- Design the pressure piece of a screw terminal. It presses two copper wires of 1 to 4 mm², one on each side of the screw, onto a flat brass plate.
- The wires may differ in thickness. They must not spread from under it; a 4 mm² solid wire is 2.26 mm across.
- Screw: M3.5, tightened to 0.8 Nm. Under the head is a neck 2.9 mm across and 1.5 mm long, then the 3.5 mm thread. The head is 6.2 mm across and bears on a seat 4.4 mm across that stands 0.2 mm proud.
- The piece must rise with the screw, which lifts 3.7 mm, and must not turn with it.
- Room about the screw's axis: 9.2 mm between the side walls, 7.2 mm along the wires, 5.5 mm above the plate. A screwdriver hole 6.7 mm across opens above.
- It works in a closed indoor cabinet.
- Twelve go into each contactor: 3.6 million a year.

At 3.6 million a year this is a progressive-die part: 1 mm DC01 steel, zinc plated. The steel is soft enough to be staked onto the screw.

- **Hole:** punched at 3.6 mm, it passes the thread. Two sides are then closed in to 3.1 mm round the neck, so the thread lifts the washer.
- **Thickness:** 1 mm, on a neck that I have asked the screw's designer to lengthen from 1.5 to 1.8 mm. On a 1.5 mm neck the washer has 0.5 mm of play, which lets it tilt about 9° toward the thinner wire, until its closed-in sides meet the thread. That is too little for 1 mm² beside 4 mm²: these differ by 1.13 mm in height over the 5.2 mm between their middles, which takes 12.4°, and the thin wire can be left with a gap of 0.3 mm. The 1.8 mm neck leaves 0.8 mm of play, and the head's rim then sets the limit, at 12.5°: enough, with little to spare. The thread is to begin 0.3 mm lower and keep its lower end, so that it holds no less on 4 mm² wires.
- **Edges:** both side edges are turned down 20° and reach 0.4 mm below the flat. Between shank and edge there is 2.35 mm, enough for the 2.26 mm wire.
- **Outline:** 8.9 x 6.6 mm. The side walls stop it from turning, and it cannot leave through the screwdriver hole.

The screw presses with about 0.8 / (0.2 x 0.0035) = 1.1 kN. On thick wires I expect the washer to bend slightly, until the head's rim backs it above them. This is to be tested.

The model, in OpenSCAD:

```openscad
// Clamp washer.

$fn = 96;

FIT = 0.1;
NECK_D = 2.9;
WASHER = [5.8, 6.6];  // its flat middle
WASHER_T = 1;
WASHER_HOLE = 3.6;
WASHER_R = 0.5;  // its turned-down edges
EDGE_L = 1.1;
EDGE_ANGLE = 20;
WASHER_H = WASHER_T + WASHER_R * (1 - cos(EDGE_ANGLE)) + EDGE_L * sin(EDGE_ANGLE);
BEND_STEPS = 20;
eps = 0.01;

staked = true;

// A point of the bend, at a radius and an angle from the vertical.
function bend(radius, angle) =
    [WASHER[0] / 2 + radius * sin(angle),
     WASHER_H - WASHER_T - WASHER_R + radius * cos(angle)];

// The section across the washer, in x and z.
module section() {
    outer = WASHER_R + WASHER_T;
    straight = EDGE_L * [cos(EDGE_ANGLE), -sin(EDGE_ANGLE)];
    right = concat(
        [for (i = [0 : BEND_STEPS]) bend(outer, EDGE_ANGLE * i / BEND_STEPS)],
        [bend(outer, EDGE_ANGLE) + straight, bend(WASHER_R, EDGE_ANGLE) + straight],
        [for (i = [BEND_STEPS : -1 : 0]) bend(WASHER_R, EDGE_ANGLE * i / BEND_STEPS)]
    );
    left = [for (i = [len(right) - 1 : -1 : 0]) [-right[i][0], right[i][1]]];
    polygon(concat(right, left));
}

module hole() {
    intersection() {
        circle(d = WASHER_HOLE);
        if (staked)  // closed in above the thread, so that it rises with the screw
            square([WASHER_HOLE + 2 * eps, NECK_D + 2 * FIT], center = true);
        else
            square(WASHER_HOLE + 2 * eps, center = true);
    }
}

difference() {
    // both edges are turned down, and gather the wires toward the screw
    rotate([90, 0, 0])
        linear_extrude(height = WASHER[1], center = true)
            section();
    translate([0, 0, -eps])
        linear_extrude(height = WASHER_H + 2 * eps)
            hole();
}
```
